Two copper contact strips under a mobile robot must be held at the right height for its charging dock and insulated from the metal chassis. Zero is on the chassis floor's underside, x along the robot: the strips' backs lie 75 mm below, their centres are at y = ±22, each is 20 mm wide and 4 mm thick, and each is held by M4 screws at x = ±38. The floor is 5 mm thick and has M5 threads at x = ±25, y = 0. Sprung shoes press the strips upward and slide along them at 25.6 V and 18 A, and nothing may hang lower than the strips' faces. Yearly need: 50.

The block is both spacer and insulator. Acetal insulates, takes threads and is sold as thick bar, so a sawn block of 100 × 70 × 75 mm needs little further work. Its length leaves 12 mm beyond the strip screws, and its width 3 mm beyond the strips.

A groove 12 mm wide and 5 mm deep is milled along the underside. It sinks the M5 heads flush and leaves 70 mm of grip, so a 75 mm screw fills the 5 mm floor. Away from those heads, the groove also lengthens the surface path between the strips from 24 to 34 mm.

The two long 5.5 mm holes are drilled from both faces to meet in the middle, which halves the depth over which the drill can wander. Four M4 threads, 14 mm deep, take 12 mm of the strips' screws; that is 3 diameters, ample in plastic.

CAD program (FreeCAD, mm):

```python
"""Charging block. z = 0 is its lower face, on the strips' backs; the chassis floor's underside, the brief's zero, is at z = 75."""

import FreeCAD as App
import Part
from FreeCAD import Vector

PITCH = {2: 0.4, 2.5: 0.45, 3: 0.5, 4: 0.7, 5: 0.8, 6: 1, 8: 1.25, 10: 1.5}
TAP_DRILL = {2.5: 2.05, 3: 2.5, 4: 3.3, 5: 4.2, 6: 5, 8: 6.8, 10: 8.5}
CLEAR = {2.5: 2.9, 3: 3.4, 4: 4.5, 5: 5.5, 6: 6.6, 8: 9, 10: 11}


def hole(x, y, d, depth):
    """A cutter for a hole up from the lower face."""
    return Part.makeCylinder(d / 2, depth + 0.5, Vector(x, y, -0.5))


def tapped(x, y, m, depth):
    """A cutter for a tapped hole; threads stand at their major diameter."""
    return hole(x, y, TAP_DRILL[m], depth + 3 * PITCH[m]).fuse(hole(x, y, m, depth))


CHARGE_SCREWS = [(-25, 0), (25, 0)]

CHARGE_BLOCK = (100, 70, 75)
CHARGE_GRIP = 70
CHARGE_GROOVE = 12
CONTACT_Y = 22
CONTACT_SCREWS = (-38, 38)
CHARGE_BLOCK_HOLES = ([hole(x, y, CLEAR[5], CHARGE_BLOCK[2] + 0.5) for x, y in CHARGE_SCREWS]
                      + [tapped(x, s * CONTACT_Y, 4, 14) for x in CONTACT_SCREWS for s in (-1, 1)])

long, wide, high = CHARGE_BLOCK
part = Part.makeBox(long, wide, high, Vector(-long / 2, -wide / 2, 0))
part = part.cut(CHARGE_BLOCK_HOLES)
groove = Part.makeBox(2 * long, CHARGE_GROOVE, high - CHARGE_GRIP + 1, Vector(-long, -CHARGE_GROOVE / 2, -1))
part = part.cut(groove)  # it sinks the screws' heads

result = part.removeSplitter()
Part.show(result)
```
